The rotor of a vane vacuum pump turns at 1,450 rpm under 4.9 N·m, counter-clockwise seen from the fan side, and carries three laminate vanes, each 6 mm thick, 38 mm deep and 107.8 mm long. The datum is its axis at the middle of a chamber 108 mm long and 100 mm in bore, whose centre lies 10 mm off the axis; rotor and bore must nearly touch there. Needle bearings without inner rings, for a 20 mm shaft, sit 56.5 to 68.5 mm out on both sides and take up to 650 N each. Lip seals follow, to 78 mm on the fan side and 76 mm on the drive side. The fan, with a 14 mm bore, a flat 5.55 mm from the axis and a length of 18.2 mm, starts at 82 mm and is held by an M5 screw. The coupling hub, with a 19 mm bore and a 6 × 6 × 14 mm key, spans 77 to 93 mm. Oil at about 60 °C is present throughout. Yearly need: 3,000.

Needles roll directly on the journals, so these must be hard. I turn the rotor in one piece from 16MnCr5, mill the slots, case-harden it and grind it. One piece also keeps body and journals on one axis, which the 0.04 mm gap to the bore needs. The body is 79.92 mm across and 107.9 mm long, which leaves 0.1 mm of end play.

The slots are 6.1 mm wide and lie 17 mm beside the axis. Their inner flanks pass 13.95 mm from it, clear of the 10 mm journal radius, so a cutter runs straight through from end to end. Each floor lies 4 mm past the point nearest the axis, which leaves 1.9 mm under a vane pushed fully in.

Bearing load bends the journal little: 650 N × 8.6 mm / 785 mm³ = 7 MPa. Chamfers in front of the journals lead the seal lips on. On the drive side this is not enough: the chamfer starts at 19.4 mm, above a square step of 0.2 mm, and a free lip measures only about 19 mm. There a sleeve with a 0.3 mm wall and a tapered nose must cover the seat and its keyway while the rotor goes through the seal; at 19.6 mm outside it still passes the needles.

The part in FreeCAD (millimetres):

```python
"""Rotor."""

import math

import FreeCAD as App
import Part
from FreeCAD import Vector

X, Z = Vector(1, 0, 0), Vector(0, 0, 1)
ORIGIN = Vector(0, 0, 0)


def slope(angle):
    return math.tan(math.radians(angle))


BORE = 100
CHAMBER = 108
ECCENTRIC = 10
GAP = 0.04
END_PLAY = 0.1  # between three sizes that are ground to 0.01 each; heat takes 0.04
ROTOR_R, ROTOR_HALF = BORE / 2 - ECCENTRIC - GAP, (CHAMBER - END_PLAY) / 2
VANE_ANGLES = (0, 120, 240)
SLOT_W, SLOT_OFFSET, SLOT_FLOOR = 6.1, 17, -4  # the vanes trail, and go in oiled; the rotation and the oil under them push them out
JOURNAL = 20
FAN_SEAT_D, FAN_FLAT, FAN_SEAT, FAN_SHOULDER = 14, 5.5, 18, 82
DRIVE_D = 19
DRIVE_SHOULDER = 77
KEY = 6
KEY_L = 14
KEY_FLOOR = 6
HUB_L = 16
FAN_THREAD_D, FAN_THREAD_DEPTH, FAN_THREAD_PITCH = 5, 12, 0.8


def turned(profile):
    points = [Vector(r, 0, z) for r, z in profile]
    face = Part.Face(Part.makePolygon(points + points[:1]))
    return face.revolve(ORIGIN, Z, 360)


def drill(mouth, d, depth, pitch):
    """The drill goes three pitches past a blind thread."""
    r, core, end = d / 2, (d - pitch) / 2, depth + 3 * pitch
    profile = [(0, 0), (r, 0), (r, depth), (core, depth), (core, end), (0, end + core * slope(20))]
    return turned([(x, mouth - z) for x, z in profile])


def shaft_end(d, shoulder, length):
    """A seat and the journal behind it, from the tip inward; the chamfer leads the lip seal on."""
    r, j = d / 2 - 0.01, JOURNAL / 2
    lead = min(1, j - d / 2 - 0.2)
    return [(r - 0.5, shoulder + length), (r, shoulder + length - 0.5), (r, shoulder), (j - lead, shoulder), (j, shoulder - 3 * lead)]


def keyway(tip):
    end = tip + KEY_L + 0.5
    centre = end - KEY / 2
    arc = Part.Arc(
        Vector(KEY_FLOOR, -KEY / 2, centre),
        Vector(KEY_FLOOR, 0, end),
        Vector(KEY_FLOOR, KEY / 2, centre),
    ).toShape()
    sides = Part.makePolygon([
        Vector(KEY_FLOOR, KEY / 2, centre),
        Vector(KEY_FLOOR, KEY / 2, tip - KEY),
        Vector(KEY_FLOOR, -KEY / 2, tip - KEY),
        Vector(KEY_FLOOR, -KEY / 2, centre),
    ])
    return Part.Face(Part.Wire([arc] + sides.Edges)).extrude(X * KEY)


ROTOR_FAN_END = [*shaft_end(FAN_SEAT_D, FAN_SHOULDER, FAN_SEAT), (JOURNAL / 2, ROTOR_HALF), (ROTOR_R, ROTOR_HALF)]
ROTOR_DRIVE_END = [(r, -z) for r, z in [*shaft_end(DRIVE_D, DRIVE_SHOULDER, HUB_L), *ROTOR_FAN_END[-2:]]]

part = turned([(0, ROTOR_FAN_END[0][1]), *ROTOR_FAN_END, *reversed(ROTOR_DRIVE_END), (0, ROTOR_DRIVE_END[0][1])])

slot = Part.makeBox(BORE / 2, SLOT_W, 2 * CHAMBER, Vector(SLOT_FLOOR, SLOT_OFFSET - SLOT_W / 2, -CHAMBER))
for angle in VANE_ANGLES:
    part = part.cut(slot.rotated(ORIGIN, Z, angle))

part = part.cut(Part.makeBox(10 - FAN_FLAT, 20, FAN_SEAT, Vector(FAN_FLAT, -10, FAN_SHOULDER)))
part = part.cut(keyway(-DRIVE_SHOULDER - HUB_L))
part = part.cut(drill(FAN_SHOULDER + FAN_SEAT, FAN_THREAD_D, FAN_THREAD_DEPTH, FAN_THREAD_PITCH))

result = part.removeSplitter()
Part.show(result)
```
